- Lower half of a six-rotor drone's body. It carries the arms' loads and closes the body below.
- Datum: centre of the floor's outside, z up.
- Six arm fittings, 60° apart from +x. Their axes rise 6° from a point at z = 51. Each is 69.5 mm across, with a 71 mm collar whose inner face lies 315.2 mm along the axis.
- Latch plates under the fittings: M3 screws 293 and 311.2 mm along each axis.
- An upper shell meets this one on the cone through the six axes and is TIG-welded to it, edge to edge.
- Inside: six ribs on the floor carry a 420 mm round deck at z = 50, with cables outside its rim.
- Also on the floor: two floor frames, box tubes 300 mm long and 20 mm wide, along y = ±105, and two stringers, 10 mm square tubes, which join them along x = ±48.
- Through the floor: M4 at x = ±8 and ±140, y = ±105; M3 at (±48, ±24); an M16 socket at (0, -75); two 6.35 mm sockets at (±30, 160).
- Load: 71 N m bending at each collar.
- Outdoors, showers; 200 a year.

The shell must be light, carry 71 N m at six places and let water out. I draw it from a round blank of 0.6 mm 5052-H32, trim it along the seam and pierce the holes.

The seam through the arms' axes splits each stub at its widest, and the body is widest at z = 80, just above the seam. So nothing hooks on the tool.

The stubs are 71 mm outside, flush with the collars. Their 69.8 mm bore leaves 0.15 mm a side for epoxy. Once both halves are joined, a stub has a section modulus of about 2,320 mm³, so 71 N m gives 31 MPa in the plain tube, against 193 MPa yield. The weld softens the metal up to about 20 mm from the seam to some 90 MPa yield, but the seam runs at the stub's mid-height, and the arm's lift gives at most 16 MPa that near to it. The stress is higher where the stub meets the body, so a 40 mm blend spreads it there.

The flank is an arc of 140 mm radius, with 30 mm at the belly's edge. It leaves the deck's rim about 34 mm of room for cables. Two 4 mm drains lie at (0, ±170). They miss the middle of the floor, where frames and stringers fence in 86 x 190 mm: with these two alone, water would stand there 10 mm deep, about 160 g. A third 4 mm drain, at (0, 75), lets it out.

The model, in CadQuery:

```python
"""Lower hull."""

import math
import cadquery as cq


def tan(degrees):
    return math.tan(math.radians(degrees))


def mirrored(x, y):
    return [(x, y), (-x, y), (-x, -y), (x, -y)]


CLEARANCE = {3: 3.4, 4: 4.5, 5: 5.5}  # drills for metric screws
AZIMUTHS = (300, 0, 60, 120, 180, 240)
RISE = 6  # of the arms; the rotors lean in by as much
APEX = 51  # the arms' axes meet this far above the belly
JOINT = 316  # along an arm's axis, from the apex
WALL = 0.6  # drawn without an anneal, so it stays H32: 75 MPa over a stub at 139 N a rotor
HULL_H = 163
HULL_D, WAIST_Z, FLANK_R = 496, 80, 140
BELLY_EDGE_R, SHOULDER_R = 30, 6
ROOT_D = 71
STUB_BLEND = 40
COLLAR = 0.8  # of the arm fittings: the shells butt on it
BEAM_Y = 105
BELLY_BOLTS_X = (-140, -8, 8, 140)  # clear of the metal that the welds soften in the floor frames
POST_X, POST_Y = 48, 24
POSTS = mirrored(POST_X, POST_Y)
DRAIN_D, DRAINS = 4, [(0, 170), (0, -170), (0, 75)]  # the last empties the floor between frames and stringers
PAYLOAD_SOCKET, PAYLOAD_HOLE_D = (0, -75), 16.2  # for an M12 panel socket
AERIALS, AERIAL_HOLE_D = [(30, 160), (-30, 160)], 6.5  # for SMA bulkhead sockets
LIP_R, LIP_H, LIP_BEND = 183, 5, 3  # stiffens the hatch's edge
KEEPER_HOLES = (-4.2, 14)
KEEPER_X = -9
KEEPER_SCREWS_X = [KEEPER_X - x for x in KEEPER_HOLES]


def hull_profile(inset):
    """Half of the saucer's section, inset from the skin. Its top is dished, which leaves a lip round the hatch."""
    top, lip = HULL_H - inset, LIP_R + inset * tan(45 / 2)
    reach = [HULL_D / 2 - FLANK_R + math.sqrt((FLANK_R - inset) ** 2 - (z - WAIST_Z) ** 2) for z in (inset, top)]
    profile = (
        cq.Sketch()
        .arc((reach[0], inset), (HULL_D / 2 - inset, WAIST_Z), (reach[1], top))
        .segment((lip, top))
        .segment((lip - LIP_H, top - LIP_H))
        .segment((0, top - LIP_H))
        .segment((0, inset))
        .close()
        .assemble()
    )
    for (x, y), radius in (
        ((reach[0], inset), BELLY_EDGE_R - inset),
        ((reach[1], top), SHOULDER_R - inset),
        ((lip, top), LIP_BEND + WALL - inset),
        ((lip - LIP_H, top - LIP_H), LIP_BEND + inset),
    ):
        profile = profile.vertices(cq.selectors.NearestToPointSelector((x, y, 0))).fillet(radius).reset()
    return profile


def arm_axis(azimuth):
    """The frame at an arm's shoulder, in the hull."""
    return (
        cq.Location((0, 0, APEX), (0, 0, 1), azimuth)
        * cq.Location((0, 0, 0), (0, 1, 0), -RISE)
        * cq.Location((JOINT, 0, 0))
    )


def hull_form(inset, end):
    """The saucer with six blended stubs, which reach to end from the shoulders."""
    form = (
        cq.Workplane("XZ")
        .placeSketch(hull_profile(inset))
        .revolve(360, (0, 0), (0, 1))
        .rotate((0, 0, 0), (0, 0, 1), 27)
    )
    outward = cq.Location((end, 0, 0), (0, 1, 0), 90) * cq.Location((0, 0, 0), (0, 0, 1), 90)
    for a in AZIMUTHS:
        stub = cq.Workplane(cq.Plane(arm_axis(a) * outward)).circle(ROOT_D / 2 - inset).extrude(-(JOINT / 2 + end))
        form = form.union(stub)
    return form.edges("%BSPLINE").fillet(STUB_BLEND + inset)


def above_seam():
    """All that lies over the hull's seam, a cone through the arms' axes."""
    far = 2 * JOINT
    return (
        cq.Workplane("XZ")
        .polyline([(0, APEX), (far, APEX + far * tan(RISE)), (far, far), (0, far)])
        .close()
        .revolve(360, (0, 0), (0, 1))
        .rotate((0, 0, 0), (0, 0, 1), 15)
    )


def hull_half():
    """The shell under the seam, with the holes for the latch plates."""
    skin, room, above = hull_form(0, -COLLAR), hull_form(WALL, WALL), above_seam()
    half = skin.cut(room).cut(above)
    for a in AZIMUTHS:
        screws = (
            cq.Workplane(cq.Plane(arm_axis(a)))
            .pushPoints([(x, 0) for x in KEEPER_SCREWS_X])
            .circle(CLEARANCE[3] / 2)
            .extrude(ROOT_D / 2 + WALL, both=True)
        )
        half = half.cut(screws)
    return half


FLOOR_HOLES = [([(x, y) for x in BELLY_BOLTS_X for y in (-BEAM_Y, BEAM_Y)], CLEARANCE[4]), (POSTS, CLEARANCE[3]), (DRAINS, DRAIN_D),
               ([PAYLOAD_SOCKET], PAYLOAD_HOLE_D), (AERIALS, AERIAL_HOLE_D)]

hull = hull_half()
for spots, d in FLOOR_HOLES:
    hull = hull.cut(cq.Workplane("XY").pushPoints(spots).circle(d / 2).extrude(2 * WALL, both=True))

result = hull
```
